In a prosthetic hand this part holds a gear motor against a worm gearbox. From the motor's axis, the gearbox's rear face has a flange 48 mm wide from 3.5 to 9 mm above, and a 20 mm wide block below it. A 2 mm sheet lies under the flange, from 1.5 to 3.5 mm above the axis, with an opening 23.6 mm wide. The motor is 20 mm across, with a 7 mm boss 1 mm high and two M2.5 holes 15 mm apart on the level centre line. A bearing's shim ring, 15.8 mm across, leans on the part from the gearbox side, pushing back with 295 N when the drive stalls and 625 N in a fall. The yearly number is 200.

The part locates the motor, but its real load is the bearing's push, which tries to lift it off the gearbox. A flat plate of aluminium 7075-T6, 2.5 mm thick, does both. It is cut by water jet, because a laser can leave fine cracks in the edges of this alloy.

The body is 22.6 x 20 mm and passes the sheet's opening. Ears 34 mm across start 3.6 mm above the axis, just over the sheet, and take two M2.5 screws into the middle of the flange. They stand 13.5 mm out, so their heads clear the motor.

The push acts 6.2 mm below the screws, and reaches them only through the ears, which are 6.5 mm high. Beside the body, 10.6 mm out, half the push bends each ear over 2.9 mm and twists it over 6.85 mm, up to the ear's middle. At stall that is 148 × 2.9 / 6.8 mm³ = 63 MPa of bending and 148 × 6.85 / 10.6 mm³ = 96 MPa of shear, together √(63² + 3 × 96²), about 178 MPa. A fall makes it about 377 MPa, over the 275 or so at which the commoner 6061-T6 yields. Ears of that would take a bend, so the plate is of 7075-T6, which yields at about 500 MPa and keeps a quarter of that in hand.

A 7.2 mm hole centres the boss. The motor's screws are countersunk from the gearbox side, because the shim needs a flat face there.

The model, in build123d:

```python
"""Motor plate."""

from build123d import *

M25_CLEAR = 2.9
AXIS_Z = 2.5
MODULE = 0.8
TEETH = 28
WORM_D = 9.6
WHEEL_D = MODULE * TEETH
WORM_Z = AXIS_Z - (WHEEL_D + WORM_D) / 2
CHASSIS_TOP = -10
MOTOR_D = 20
MOTOR_BOSS_D = 7
MOTOR_HOLES = 15
MOTOR_PLATE_T, MOTOR_PLATE_SCREW, MOTOR_CSK = 2.5, (13.5, 6.2), (2.7, 5.7)
MOTOR_PLATE_W = 22.6

y, z = MOTOR_PLATE_SCREW
with BuildPart() as plate:
    with BuildSketch():
        SlotOverall(MOTOR_PLATE_W, MOTOR_D)
        with Locations((0, CHASSIS_TOP - WORM_Z + 0.1)):
            RectangleRounded(2 * y + 7, 6.5, 2, align=(Align.CENTER, Align.MIN))
        Circle(MOTOR_BOSS_D / 2 + 0.1, mode=Mode.SUBTRACT)
        with Locations((-y, z), (y, z)):
            Circle(M25_CLEAR / 2, mode=Mode.SUBTRACT)
    extrude(amount=MOTOR_PLATE_T)  # aluminium 7075-T6: in 6061-T6 a fall would bend the ears
    with Locations(Plane.XY.offset(MOTOR_PLATE_T)):
        with GridLocations(MOTOR_HOLES, 0, 2, 1):
            CounterSinkHole(MOTOR_CSK[0] / 2, MOTOR_CSK[1] / 2, MOTOR_PLATE_T, 90)

result = plate.part
```
